- Last link of a robot's wrist: swings ±122.5° about Y and carries the tool's reducer, which turns about X.
- Datum: crossing of the two axes, mm.
- Swing reducer: flange face at y 130, body 180 across from y 66; 24 M8 on a 197 circle.
- Tool reducer: flange face at x 184, spigot 164 reaching back to x 154; twelve M8 on 182; a drive gear on its axis behind it.
- Gear case at y −52: spigot 45 at x 98, its shaft running on inside; M8 at (123, ±21) and (98, ±33) in x, z.
- Gauge holder: two M5 at x 184, y 113, z ±12.
- Keep clear of the neck, which lies along −X, 98 to 126 across, with a flange of 168 up to y 61. Two rubber buffers on it, 22 across, with their tops at x −166, z ±64, stop the nose just past 122.5°.
- Peak torque: 3,500 Nm about Y, 2,000 Nm about X; with the head swung 90°, the neck's roll brings 3,500 Nm about Z. Oil inside, IP65.
- 1,000 a year.

Every kilogram here loads all the joints behind it, so the head is an A356 casting. It is a ring and a hollow nose, joined by one solid bridge on the left.

The ring, 224 mm outside, holds the swing reducer along its whole body; its 22 mm wall has room for the M8 threads. The bridge carries the load forward. At x 120 it is about 58 mm thick and 140 high, so 3,500 Nm about Y bends it with about 20 MPa. About Z, across its thickness, the same torque gives about 45 MPa, still under a third of the yield strength of A356-T6.

The nose is a cone, narrow toward the neck and wide at the tool reducer, because its tip has to pass the neck at both ends of the swing. It is hollow, for the drive gears and their oil. A 9 mm wall parts this chamber from the gear case's seat, and only the bore for the case's spigot breaks through. Two oil ports lie flush in the cone.

Cores form ring and nose; the seats are machined from three sides with 3 mm of stock.

The model, in build123d:

```python
"""Swivel head."""

import math
from functools import cache
from types import SimpleNamespace as Sizes
from typing import NamedTuple
from build123d import *

WAYS = {"+X": (1, 0, 0), "-X": (-1, 0, 0), "+Y": (0, 1, 0), "-Y": (0, -1, 0), "+Z": (0, 0, 1), "-Z": (0, 0, -1)}
PITCH = {3: 0.5, 4: 0.7, 5: 0.8, 6: 1, 8: 1.25, 10: 1.5, 12: 1.75, 16: 2}
LIGHT_STOCK = 3  # on the wrist's castings
DRAFT = 1.5
LEAD_IN = 0.5  # chamfer on seats, spigots and shaft ends
DRILL_POINT, JIG_DRILL_POINT = 140, 118
SLIP = -0.04


class Screws(NamedTuple):
    """A pattern of socket cap screws, class 12.9, set with thread locker; grip is what they clamp."""
    size: int
    length: float
    grip: float
    spots: tuple


class Holes(NamedTuple):
    """Holes that go down from a plane. kind: drilled, jig-drilled, reamed, bored, tapped, tapped through, or sunk (flat-bottomed)."""
    name: str
    plane: Plane
    d: float
    depth: float
    spots: tuple = ((0, 0),)
    kind: str = "drilled"
    pitch: float = 0


class Recess(NamedTuple):
    """A round cut that stands on a plane. cored: the hole that is there before; island: a spigot that stays; mouth: height of a seat's or spigot's lead-in."""
    name: str
    plane: Plane
    d: float
    height: float
    cored: float = 0
    island: float = 0
    mouth: float = 0


class Flat(NamedTuple):
    """An open face, milled down to a plane."""
    name: str
    plane: Plane
    length: float
    width: float
    height: float


class Groove(NamedTuple):
    """A groove of diameter d, cut from the side into a bore or a mantle; it stands on its plane."""
    name: str
    plane: Plane
    bore: float
    d: float
    width: float


class Cone(NamedTuple):
    """A long lead-in under a plane, which closes a seal on its way into a bore of diameter d; the angle is to the axis."""
    name: str
    plane: Plane
    d: float
    depth: float
    angle: float


class Ring(NamedTuple):
    """An O-ring in a rebate of diameter d under a joint face; the mating face squeezes it by a quarter."""
    plane: Plane
    bore: float
    cord: float
    d: float


class Key(NamedTuple):
    """DIN 6885 A; depth is that of its seat in the shaft."""
    width: float
    height: float
    length: float
    depth: float


def on(way, x=0, y=0, z=0):
    """The plane at a point that looks one of the six ways."""
    return Plane((x, y, z), WAYS["+Z" if way[1] == "X" else "+X"], WAYS[way])


def polar(radius, angle):
    return radius * math.cos(math.radians(angle)), radius * math.sin(math.radians(angle))


def circle_of(d, count):
    return tuple(polar(d / 2, (k + 0.5) * 360 / count) for k in range(count))


def both_sides(*spots):
    return tuple((x, side * y) for x, y in spots for side in (1, -1))


def tapped(name, plane, screws, through=0):
    pitch = PITCH[screws.size]
    depth = through or math.ceil(screws.length - screws.grip + 1.5 * pitch)
    return Holes(name, plane, screws.size, depth, screws.spots, "tapped through" if through else "tapped", pitch)


def rebate_depth(cord):
    return round(0.76 * cord, 1)


def rebate(ring, cored, name="rebate for an O-ring"):
    return Recess(name, ring.plane.offset(-rebate_depth(ring.cord)), ring.d, rebate_depth(ring.cord), cored=cored)


def mouth_of(cone):
    return cone.d + 2 * cone.depth * math.tan(math.radians(cone.angle))


def pilot(d):
    """The bore for a bought unit's spigot, with room for the scatter of both."""
    return d + (0.16 if d > 220 else 0.1)


def sealed_pilot(axis, ring, depth, cored, d=0):
    return rebate(ring, cored), Recess(f"pilot of the {axis} case", ring.plane.offset(-depth), d or pilot(ring.bore), depth, cored=cored, mouth=depth - rebate_depth(ring.cord))


def deep_oil_port(plane, size, passage, depth):
    return Holes("oil port", plane, size, 14, kind="tapped", pitch=PLUG_PITCH[size]), Holes("oil port", plane, passage, depth, kind="jig-drilled")


def gauge_over(notch):
    """The seat of the cartridge that faces a notch."""
    return notch.offset(CARTRIDGE.gap + CARTRIDGE.tip + CARTRIDGE.stud)


def holder_foot(notch, way):
    """The face that a gauge holder stands on, looking that way, to bring its cartridge over a notch."""
    return Plane(gauge_over(notch).offset(-CARTRIDGE.stud / 2).origin - Vector(WAYS[way]) * HOLDER.reach, notch.z_dir, WAYS[way])


FLANGE_X = 240
A1_UNIT = Sizes(length=150, start=43, flange=(43, 120), nose_d=484, flange_d=484, spigot_d=420, hub_d=400, race_d=396, ball=22, bore=146,
                case_screws=Screws(12, 100, 77, circle_of(452, 24)), carrier_screws=Screws(16, 55, 30, circle_of(310, 16)),
                pins=68, pin_d=9, pin_circle=378, throw=1.9, crank_d=62, module=2, sun=94, planet=44, gears=(152, 168))
WRIST_SCREWS = Screws(10, 180, 152, both_sides(*(polar(108, 90 + side * (16 + 12.5 * k)) for side in (1, -1) for k in range(5))))
WRIST_UNIT_SCREWS = Screws(10, 100, 77, both_sides((0, 108)))  # keep the wrist together while it is off the arm
A4_UNIT = Sizes(length=84, start=4, flange=(38, 68), nose_d=196, flange_d=236, spigot_d=194, hub_d=166, race_d=180, ball=13, bore=62,
                pins=72, pin_d=4, pin_circle=172, throw=0.8, crank_d=26, eccentric=76, posts=60,
                case_screws=WRIST_SCREWS._replace(spots=WRIST_SCREWS.spots + WRIST_UNIT_SCREWS.spots), carrier_screws=Screws(8, 30, 16, circle_of(142, 16)))
A5_UNIT = Sizes(length=96, start=8, flange=(72, 90), nose_d=180, flange_d=212, spigot_d=180, hub_d=152, race_d=166, ball=13, bore=50,
                pins=74, pin_d=3.6, pin_circle=158, throw=0.7, crank_d=26, eccentric=62, posts=54,
                case_screws=Screws(8, 50, 34, circle_of(197, 24)), carrier_screws=Screws(12, 35, 18, both_sides(*(polar(62, 28 + 19 * k) for k in range(5)))))
A6_UNIT = Sizes(length=66, start=13, flange=(13, 36), nose_d=200, flange_d=200, spigot_d=164, hub_d=138, race_d=150, ball=10, bore=30,
                pins=132, pin_d=1.8, pin_circle=142, throw=0.35, crank_d=24, eccentric=42, posts=45,
                case_screws=Screws(8, 40, 23, circle_of(182, 12)), carrier_screws=Screws(8, 25, 11, circle_of(119, 16)))
A1_UNIT.fit = A4_UNIT.fit = A5_UNIT.fit = A6_UNIT.fit = SLIP
A1_UNIT.dowels = ((-155, 0),)  # lines up the screws' holes
A5_UNIT.dowels = (polar(62, 150),)  # where the neck leaves no room for screws; the ten screws hold 4800 Nm by friction
PLUG_PITCH = {10: 1, 18: 1.5}
CARTRIDGE = Sizes(thread=10, pitch=1, stud=12, across=22, height=8, tip=4, gap=3, travel=4.65)  # its pin stands out by tip, clears the next link by gap, and meets the notch after travel
HOLDER = Sizes(length=48, width=34, reach=39, screws=Screws(5, 60, 48, both_sides((0, 12))))  # for the wrist's cartridges
A5_SEAT = on("+Y", 0, 58, 0)
A6_NOTCH = on("+Y", 223, 100, 0)
A6_HOLDER = holder_foot(A6_NOTCH, "+X")
SIDE_SPUR = Sizes(module=2, teeth=49, width=16, y=-104, key=Key(5, 5, 12, 3), holes=15, circle=66, angles=(40, 90, 140))
CROSS_X = SIDE_SPUR.module * SIDE_SPUR.teeth  # the second cross shaft lies this far ahead of A5
A6_SEAT = on("-X", FLANGE_X - 20)
A6_CASE_SEAT = on("+X", A6_SEAT.origin.X - A6_UNIT.flange[1])
A5_CASE_SEAT = A5_SEAT.offset(A5_UNIT.flange[0])
CHEEK_SEAT = on("-Y", 0, -52, 0)
DRUM_D = 224
NOSE = [(0, 66), (9, 66, 10), (58, 100, 60), (103, 148, 10), (103, 187), (0, 187)]  # radius, x
NOSE_ROOM = [(0, 76), (22, 76, 12), (24, 126), (50, 140), (78, 150), (79, 190), (0, 190)]
NOSE_PAD = [(70, -14, 10), (70, 14, 10), (96, 46, 14), (150, 46), (150, -46), (96, -46, 14)]  # x, z
BRIDGE_ROWS = [(50, 66, 128, 96), (90, 66, 126, 82), (120, 56, 118, 70), (150, 40, 106, 58), (176, 40, 92, 40)]  # x, inner y, outer y, half height
CHEEK_FACE, CHEEK_D, CHEEK_WALL = on("-Y", 80, -52, 0), 127, 9  # the A6 gear chamber keeps this wall to the gear case's seat
CHEEK_SCREWS = Screws(8, 55, 40, both_sides(*((CROSS_X + x, z) for x, z in (polar(SIDE_SPUR.circle / 2, a) for a in SIDE_SPUR.angles[:2]))))  # reached through the side gear's holes
NOSE_PLUGS = [Plane(Rot(roll, 0, 0) * Pos(130, 0, 86) * Rot(0, -43, 0)) for roll in (0, 180)]  # flush in the cone
A6_CASE_RING = Ring(A6_CASE_SEAT, A6_UNIT.spigot_d, 2, 169.5)
HEAD_CUTS = [
    Recess("face on the A5 case", A5_CASE_SEAT, DRUM_D + 4, LIGHT_STOCK, cored=172),
    Recess("pilot of the A5 case", A5_CASE_SEAT.offset(-67), A5_UNIT.nose_d, 67, cored=172, mouth=67),
    tapped("A5 case screws", A5_CASE_SEAT, A5_UNIT.case_screws),
    Recess("face on the A6 case", A6_CASE_SEAT, 254, LIGHT_STOCK, cored=156),
    *sealed_pilot("A6", A6_CASE_RING, 31, 154),
    tapped("A6 case screws", A6_CASE_SEAT, A6_UNIT.case_screws),
    Recess("face for the gear case", CHEEK_FACE, CHEEK_D, 50),
    Holes("seat of the gear case's spigot", on("-Y", CROSS_X, -52, 0), 45, 41, kind="bored"),
    tapped("gear case screws", CHEEK_SEAT, CHEEK_SCREWS),
    tapped("gauge holder screws", A6_HOLDER, HOLDER.screws),
    *[cut for plane in NOSE_PLUGS for cut in deep_oil_port(plane, 10, 8, 28)],
]
CASE_RIM_Y = -96


def outline(corners):
    """A sketch through corners (x, y) or (x, y, fillet radius)."""
    area = sum(a[0] * b[1] - b[0] * a[1] for a, b in zip(corners, [*corners[1:], corners[0]]))
    with BuildSketch() as sketch:
        Polygon(*[c[:2] for c in (corners if area > 0 else corners[::-1])], align=None)
        for x, y, radius in (c for c in corners if len(c) == 3):
            fillet(sketch.vertices().sort_by_distance((x, y, 0))[0], radius)
    return sketch.sketch


def rectangle(length, width, radius, x=0, y=0):
    return [(x + a * length / 2, y + b * width / 2, radius) for a, b in ((-1, -1), (1, -1), (1, 1), (-1, 1))]


def prism(corners, plane, height, taper=0):
    """An outline on a plane, extruded."""
    with BuildPart() as part:
        extrude(plane * outline(corners), amount=abs(height), dir=plane.z_dir * math.copysign(1, height), taper=taper)
    return part.part


def turned(corners, plane=Plane.XY):
    """An outline of (radius, height), revolved about a plane's normal."""
    with BuildPart() as part:
        revolve(plane.location * Rot(0, 0, 37) * Plane.XZ.location * outline(corners), axis=Axis(plane.origin, plane.z_dir))
    return part.part


def drum(d, low, high, plane=Plane.XY, bore=0):
    return turned([(bore / 2, low), (d / 2, low), (d / 2, high), (bore / 2, high)], plane)


def hoop(corners):
    """A section for a loft through corners (x, y, z, blend): each corner is rounded off over its blend."""
    sides = []
    for here, there in zip(corners, [*corners[1:], corners[0]]):
        start, run = Vector(here[:3]), Vector(there[:3]) - Vector(here[:3])
        share = min(1 / run.length, 0.9 / max(here[3] + there[3], 1))
        sides.append((start + run * here[3] * share, start + run * (1 - there[3] * share)))
    edges = []
    for k, corner in enumerate(corners):
        if corner[3]:
            edges.append(Edge.make_bezier(sides[k - 1][1], corner[:3], sides[k][0]))
        edges.append(Edge.make_line(*sides[k]))
    return Wire(edges)


def even(rows, count):
    """Rows at even steps, on curves that pass through the given ones and never overshoot them."""
    steps = [math.hypot(b[0] - a[0], max(abs(v - u) for u, v in zip(a[1:], b[1:]))) for a, b in zip(rows, rows[1:])]
    rates = [[(v - u) / h for u, v in zip(a, b)] for a, b, h in zip(rows, rows[1:], steps)]
    slopes = [rates[0], *([2 * p * q / (p + q) if p * q > 0 else 0 for p, q in zip(a, b)] for a, b in zip(rates, rates[1:])), rates[-1]]
    out = []
    for i in range(count):
        s, k = i * sum(steps) / (count - 1), 0
        while k < len(steps) - 1 and s > steps[k]:
            s, k = s - steps[k], k + 1
        t, h = s / steps[k], steps[k]
        out.append([(1 + 2 * t) * (1 - t) ** 2 * a + t * (1 - t) ** 2 * h * p + t * t * (3 - 2 * t) * b + t * t * (t - 1) * h * q
                    for a, b, p, q in zip(rows[k], rows[k + 1], slopes[k], slopes[k + 1])])
    return out


def lofted(section, rows, count, *more):
    return Solid.make_loft([section(*row, *more) for row in even(rows, count)])


def drilling(holes):
    """Diameter and full depth of the drill that goes first."""
    if holes.kind.startswith("tapped"):
        return round(holes.d - holes.pitch, 2), holes.depth + 3 * holes.pitch
    return (holes.d - 0.3, holes.depth + 2) if holes.kind == "reamed" else (holes.d, holes.depth)


def point_of(d, angle=DRILL_POINT):
    return d / 2 / math.tan(math.radians(angle / 2))


def removed_by(cut):
    """The solids that a machined feature takes away."""
    if isinstance(cut, Flat):
        return [prism(rectangle(cut.length, cut.width, 1), cut.plane, cut.height + 1)]
    if isinstance(cut, Groove):
        return [drum(cut.d, 0, cut.width, cut.plane) if cut.d > cut.bore else drum(cut.bore + 10, 0, cut.width, cut.plane, cut.d)]
    r = cut.d / 2
    if isinstance(cut, Cone):
        return [turned([(0, -cut.depth), (r, -cut.depth), (mouth_of(cut) / 2, 0), (0, 0)], cut.plane)]
    if isinstance(cut, Recess):
        if cut.island:
            core = cut.island / 2
            wall = [(core, 0), (r, 0), (r, cut.height + 1), (core - LEAD_IN, cut.height + 1), (core - LEAD_IN, cut.mouth), (core, cut.mouth - LEAD_IN)]
        elif cut.mouth:
            wall = [(0, 0), (r, 0), (r, cut.mouth - LEAD_IN), (r + 2 * LEAD_IN, cut.mouth + LEAD_IN), (0, cut.mouth + LEAD_IN)]
        else:
            wall = [(0, 0), (r, 0), (r, cut.height + 0.5), (0, cut.height + 0.5)]
        return [turned(wall, cut.plane)]
    d, depth = drilling(cut)
    wall = [(0, 0.5), (r, 0.5), (r, -cut.depth)]
    if cut.kind == "tapped through":
        wall[-1] = (r, -cut.depth - 2 * cut.pitch)
    if d < cut.d:
        wall += [(d / 2, wall[-1][1]), (d / 2, -depth)]
    angle = {"sunk": 180, "bored": 180, "jig-drilled": JIG_DRILL_POINT}.get(cut.kind, DRILL_POINT)
    hole = turned([*wall, (0, -depth - point_of(d, angle))])
    return [cut.plane.location * Pos(x, y) * hole for x, y in cut.spots]


def machine(*cuts):
    """Cuts machined features into the part that is being built."""
    if cuts:
        add([solid for cut in cuts for solid in removed_by(cut)], mode=Mode.SUBTRACT)


def bridge_section(x, inner, outer, half):
    fall = math.tan(math.radians(2 * DRAFT)) * half
    return hoop([(x, inner, 0, 0), (x, inner + fall, half, 8), (x, outer - fall, half, 26), (x, outer, 0, 0), (x, outer - fall, -half, 26), (x, inner + fall, -half, 8)])


@cache
def head_skin():
    with BuildPart() as part:
        add(turned(NOSE, on("+X")))
        add(turned([(0, 64), (DRUM_D / 2, 64, 6), (DRUM_D / 2, 133), (0, 133)], on("+Y")))
        add(lofted(bridge_section, BRIDGE_ROWS, 8))
        add(prism(NOSE_PAD, CHEEK_SEAT.offset(LIGHT_STOCK), -48))
    return part.part


@cache
def head_casting():
    with BuildPart() as room:
        add(turned(NOSE_ROOM, on("+X")))
        add(turned([(0, -CHEEK_WALL), (CHEEK_D / 2 + CHEEK_WALL, -CHEEK_WALL, 6), (CHEEK_D / 2 + CHEEK_WALL, 50), (0, 50)], CHEEK_FACE), mode=Mode.SUBTRACT)
    with BuildPart() as part:
        add(head_skin())
        add(prism(rectangle(28, HOLDER.width + 4, 4, -6), A6_HOLDER.offset(LIGHT_STOCK), -26))
        add(drum(174, 63, 140, on("+Y")), mode=Mode.SUBTRACT)
        add(room.part, mode=Mode.SUBTRACT)
        add(prism(rectangle(200, 144, 60, 63), on("-Y", 0, CASE_RIM_Y + 2, 0), 20), mode=Mode.SUBTRACT)  # the gear case's rim lies over the nose here
    return part.part


with BuildPart() as part:
    add(head_casting())
    machine(*HEAD_CUTS)

result = part.part
```
